This is the middle bone of a robot finger; we need 400 a year. Datum: its rear joint axis, x toward the tip, z toward the back, y across.

Rear: it turns 0 to 102° in a fork 10.4 mm wide, on a 3 mm pivot in two bushes, 4.5 mm outside and 3 long. A 3 mm thick link in the middle plane pulls on a 2.5 mm pin at (3.1, -6.55) with up to 620 N. The neighbour's back ends at x = 7.2, where the finger is 15.6 wide, from z = -8.6 to 8.8.

Front: the fingertip's tongue, 10 wide, turns 0 to 91° at x = 26. Its pivot screw enters from +y: a 3 mm shank to y = -6.7, then M2 x 0.25 to y = -8.5. The finger is 15 wide there. A second 3 mm link passes through lengthwise in the middle plane. Its rear pin, 2.5 mm, is fixed across the neighbour's fork at (4.9, 2.7) and stays there while the segment turns; its front pin is in the fingertip, at (27.6, -6) with the finger straight. A spring leg presses up at z = 4.4, 6.5 mm behind the front joint. Dry indoor use.

The segment has to be a tongue at one end, a fork at the other and a passage for a link between them. I mill it from 6061 as a trough open to the belly, so that a cutter reaches the whole inside from below.

The tongue is 10 mm wide, which leaves 0.2 a side in the fork. It has a radius of 3.2 round the bushes and 2.4 round the link pin, whose hole is 0.02 under size for a press fit. A 3.3 mm slot takes the link.

Ahead of that the trough widens to 10.4 for the fingertip's tongue. Its roof at z = 4.4 is also the spring's seat. The front cheeks are 2.3 mm thick, too thin on the far side for both a seat and a thread. A low 4.6 mm boss makes that cheek 3.3: the shank bears in 1.5 mm of reamed hole, and the thread lies beyond. The cheeks' lower front is cut back so that the fingertip can close.

The part in CadQuery (millimetres):

```python
"""Middle segment."""

import math
import cadquery as cq

PIVOT_D = 3
BUSH_D = 4.5
PIN_D = 2.5
PIVOT_SEAT = 1.5
PIVOT_THREAD = (2, 0.25)
PIVOT_BOSS_D = 4.6
REAMER_ROOM = (2.9, 0.5)
PRESS = 0.02
PIN_HOLE = PIN_D - PRESS
CUTTER_R = 1.5
LEAD_IN = 0.2
BUSH_PROUD = 0.15  # the bushes take a joint's side thrust, so that no aluminium rubs
TONGUE_W, TONGUE_R, LUG_R = 10, 3.2, 2.4
FORK_PLAY = BUSH_PROUD + 0.05
FORK_W = TONGUE_W + 2 * FORK_PLAY
LINK_SLOT = 3.3
STANDARD = (42, 26)
MIDDLE_PIN = (3.1, -6.55)
ROOT_W, MIDDLE_W, END_W = 17, 15.6, 15
MIDDLE_TOP = 8.8
END_TOP = 6.6
FINGER_BELLY = -8.6
CROWN_R, SHOULDER_R, BELLY_R = 20, 4.8, 4.2
MIDDLE_SEAM, END_SEAM, END_LEAN, SEAM = 7.2, 2.8, 1.7, 0.2  # the backs of two segments part this far ahead of their pivot
MIDDLE_ROOF = 4.4
SLOT_ROOF = 4.8


def lobes(circles):
    """A side outline that runs counter-clockwise round circles (u, v, r); r < 0 is a hollow, 0 a corner."""
    tangents = []
    for (u, v, r), (u2, v2, r2) in zip(circles, circles[1:] + circles[:1]):
        reach = math.hypot(u2 - u, v2 - v)
        angle = math.atan2(v2 - v, u2 - u) - math.acos((r - r2) / reach)
        out_u, out_v = math.cos(angle), math.sin(angle)
        tangents.append(((u + r * out_u, v + r * out_v), (u2 + r2 * out_u, v2 + r2 * out_v)))
    outline = cq.Workplane("XZ").moveTo(*tangents[-1][1])
    for (u, v, r), (_, arrive), (leave, onward) in zip(circles, tangents[-1:] + tangents, tangents):
        if r:
            way = math.copysign(1, r)
            a0 = math.atan2(arrive[1] - v, arrive[0] - u)
            a1 = math.atan2(leave[1] - v, leave[0] - u)
            middle = a0 + way * ((way * (a1 - a0)) % math.tau) / 2
            outline = outline.threePointArc((u + abs(r) * math.cos(middle), v + abs(r) * math.sin(middle)), leave)
        outline = outline.lineTo(*onward)
    return outline.close()


def along_y(x, z, d, y0, y1):
    """A cylinder across the finger."""
    return cq.Workplane("XZ", origin=(x, y0, z)).circle(d / 2).extrude(y0 - y1)


def pocket(x0, x1, width, roof, r):
    """A cutter for a slot with rounded corners, open to the belly."""
    return (
        cq.Workplane("XY", origin=((x0 + x1) / 2, 0, -12))
        .box(x1 - x0, width, roof + 12, centered=(True, True, False))
        .edges("|Z")
        .fillet(r)
    )


def lead_in(x, z, d, y, way):
    """Chamfers the mouth of a cross hole on the face at y, which looks along way."""
    return cq.Workplane(
        obj=cq.Solid.makeCone(
            d / 2,
            d / 2 + LEAD_IN + 0.3,
            LEAD_IN + 0.3,
            cq.Vector(x, y - way * LEAD_IN, z),
            cq.Vector(0, way, 0),
        )
    )


def limb_section(x, width, back, belly, shoulder=SHOULDER_R, corner=BELLY_R):
    """Across a finger: flat sides, a crowned back and a rounded belly."""
    half, centre = width / 2, back - CROWN_R
    lean = math.asin((half - shoulder) / (CROWN_R - shoulder))
    side = centre + (CROWN_R - shoulder) * math.cos(lean)
    steep = math.pi / 4 + lean / 2
    right = [
        (half - corner, belly),
        (half - corner + corner / 2**0.5, belly + corner - corner / 2**0.5),
        (half, belly + corner),
        (half, side),
        (half - shoulder + shoulder * math.sin(steep), side + shoulder * math.cos(steep)),
        (CROWN_R * math.sin(lean), centre + CROWN_R * math.cos(lean)),
    ]
    p = [*right, (0, back), *((-y, z) for y, z in reversed(right))]
    return (
        cq.Workplane("YZ", origin=(x, 0, 0))
        .moveTo(*p[0])
        .threePointArc(p[1], p[2])
        .lineTo(*p[3])
        .threePointArc(p[4], p[5])
        .threePointArc(p[6], p[7])
        .threePointArc(p[8], p[9])
        .lineTo(*p[10])
        .threePointArc(p[11], p[12])
        .close()
        .val()
    )


length = STANDARD[1]

start, end = MIDDLE_SEAM + SEAM, length + END_SEAM

limb = cq.Workplane(
    obj=cq.Solid.makeLoft(
        [
            limb_section(start, MIDDLE_W, MIDDLE_TOP, FINGER_BELLY),
            limb_section(end, END_W, END_TOP, FINGER_BELLY + 1.4),
        ],
        True,
    )
)

# the cheeks are cut back to clear the closed fingertip
side = lobes([
    (start, 12, 0),
    (start, -4.5, 0),
    (start + 4, -9, 0),
    (length - 12, -9, 0),
    (length, 0, END_SEAM),
    (end - END_LEAN * 12 / END_TOP, 12, 0),
]).extrude(60, both=True)

tongue = lobes([
    (0, 0, TONGUE_R),
    (*MIDDLE_PIN, LUG_R),
    (start + 2.2, -6.6, 0),
    (start + 2.2, 1, 0),
    (4.5, 2.4, -1.5),
]).extrude(TONGUE_W / 2, both=True)

segment = (
    limb.intersect(side)
    .union(tongue)
    .cut(pocket(-8, start + 6, LINK_SLOT, SLOT_ROOF, CUTTER_R))
    .cut(pocket(start + 4, end + 4, FORK_W, MIDDLE_ROOF, 3))
)

# Seats for two bushes, and the hole of a link pin.
for (x, z), d in (((0, 0), BUSH_D), (MIDDLE_PIN, PIN_HOLE)):
    segment = segment.cut(along_y(x, z, d, -60, 60))
    for way in (1, -1):
        segment = segment.cut(lead_in(x, z, d, way * TONGUE_W / 2, way))

segment = segment.union(along_y(length, 0, PIVOT_BOSS_D, -ROOT_W / 2, -FORK_W / 2))

# The cross hole of a pivot screw: reamed in line through the near cheek and into the far one, and tapped beyond.
segment = (
    segment.cut(along_y(length, 0, PIVOT_D, -FORK_W / 2 - PIVOT_SEAT, END_W))
    .cut(along_y(length, 0, REAMER_ROOM[0], -FORK_W / 2 - PIVOT_SEAT - REAMER_ROOM[1], 0))
    .cut(along_y(length, 0, PIVOT_THREAD[0], -60, 60))
    .cut(lead_in(length, 0, PIVOT_D, END_W / 2, 1))
)

result = segment
```
